Design the part that joins four guide blocks to the head of a small gantry robot, 200 a year. From the middle between the two horizontal rails, the blocks sit at ±37 high and ±20.5 along, each 40.1 long and 34 wide with two M4 threads 26 apart in height; a belt clamp level with their tops has M4 threads at -4 and 9 along, 5 up. A fixed cover runs in front, its inner face 13.8 from the blocks' tops and its edges at ±56.2, with slots 11 wide for this part; beyond them the head is held by two bars, 80 long and 11 high, at ±63.5, with M5 screws at ±20 and a 5 mm dowel in the middle. The end buffers are polyurethane, 15 across, centred midway between the rails and 4 in front of the blocks' tops; their faces are 644 apart, and 560 of travel is needed. The head weighs 12 kg with its load, taken about 122 in front of the blocks' tops.

Travel fixes the length: 644 - 560 = 84 mm. The guide blocks together are 81.1 mm long, so the plate stands 1.45 mm past them at each end and meets the buffers. In a hard stop a buffer gives more than that, but the blocks' end caps are still spared: the buffers reach only 7.5 mm up and down from the middle, and the blocks begin at 20 mm.

The plate has to reach round the cover, so it is 138 mm high and ends flush with the bars. It is 8 mm of aluminium, milled in two set-ups, and passes the 11 mm slots with room to spare. The head's weight puts about 118 x 118 / 127 = 110 N on each bar. That is 13.5 mm beyond the outer block screws, and gives some 2 MPa in the plate.

All holes are made from the blocks' side in one set-up; only the counterbores for the two clamp screws are cut from the front. Two 4 mm pins there bear on the lower blocks' edges and set the plate square. The M4 heads of the block screws stand 4 mm out, inside the 5.8 mm before the cover.

The model, in OpenSCAD:

```openscad
// X carriage. Runs behind the front cover, and stands out above and below it.
//
// Drawn lying on its back: y is the height from the middle between the rails, z = 0 the face on the blocks' tops, and +z the front, from where x points to the right.

$fn = 96;
eps = 0.01;

function pair(apart, middle = 0) = [middle - apart / 2, middle + apart / 2];
function grid(firsts, seconds) = [for (a = firsts, b = seconds) [a, b]];

CLEARANCE_4 = 4.5;
CLEARANCE_5 = 5.5;
COUNTERBORE_4 = 8;
DATUM_PIN_D = 4;  // ISO 2338; rails and guide blocks are pushed against a row of them
DATUM_IN = 5;
X_STROKE = 560;
CARRIAGE_T = 8;
CLAMP_TOP_SCREWS = grid(pair(13), [-5]);
BUFFER_L = 12;
BLOCK_W = 34;  // EGH15SA
BLOCK_HOLES = grid([0], pair(26));
PAIR_SHORT = pair(41);

// How far a datum pin stands from the middle of what it locates.
function beside(width) = (width + DATUM_PIN_D) / 2;

BEAM_CORE_L = 668;
BEAM_IN = BEAM_CORE_L / 2;
X_RAILS = pair(74);
X_MOTOR = -305;
X_IDLER = 310;
X_CLAMP = (X_MOTOR + X_IDLER) / 2;
X_CARRIAGE_L = 2 * (BEAM_IN - BUFFER_L) - X_STROKE;
X_CARRIAGE_H = 138;
CORNER_R = 2;
BRIDGE_BAR_H = 11;
X_BLOCK_SCREWS = [for (rail = X_RAILS, block = PAIR_SHORT, hole = BLOCK_HOLES) [hole[0] + block, hole[1] + rail]];
X_BLOCK_PINS = grid(PAIR_SHORT, [X_RAILS[0] + beside(BLOCK_W)]);
BRIDGE_ROWS = pair(X_CARRIAGE_H - BRIDGE_BAR_H);
BRIDGE_SCREWS = pair(40);
BRIDGE_DOWEL_D = 5;

HEAD_SUNK = 4.4;
X_CLAMP_SPOTS = [for (s = CLAMP_TOP_SCREWS) [X_CLAMP - s[0], -s[1]]];
X_BRIDGE_SPOTS = grid(BRIDGE_SCREWS, BRIDGE_ROWS);
X_BRIDGE_DOWELS = grid([0], BRIDGE_ROWS);

module bore(places, d, bottom, top) {
    for (p = places)
        translate([p[0], p[1], bottom])
            cylinder(d = d, h = top - bottom);
}

module through(places, d) {
    bore(places, d, -eps, CARRIAGE_T + eps);
}

module counterbored(places, d, head_d, sunk) {
    through(places, d);
    bore(places, head_d, CARRIAGE_T - sunk, CARRIAGE_T + eps);
}

module datum_holes(places) {
    bore(places, DATUM_PIN_D, -eps, DATUM_IN);
}

module carriage() {
    difference() {
        linear_extrude(CARRIAGE_T)
            offset(r = CORNER_R)
                square([X_CARRIAGE_L - 2 * CORNER_R, X_CARRIAGE_H - 2 * CORNER_R], center = true);
        through(X_BLOCK_SCREWS, CLEARANCE_4);
        through(X_BRIDGE_SPOTS, CLEARANCE_5);
        through(X_BRIDGE_DOWELS, BRIDGE_DOWEL_D);
        datum_holes(X_BLOCK_PINS);
        counterbored(X_CLAMP_SPOTS, CLEARANCE_4, COUNTERBORE_4, HEAD_SUNK);
    }
}

carriage();
```
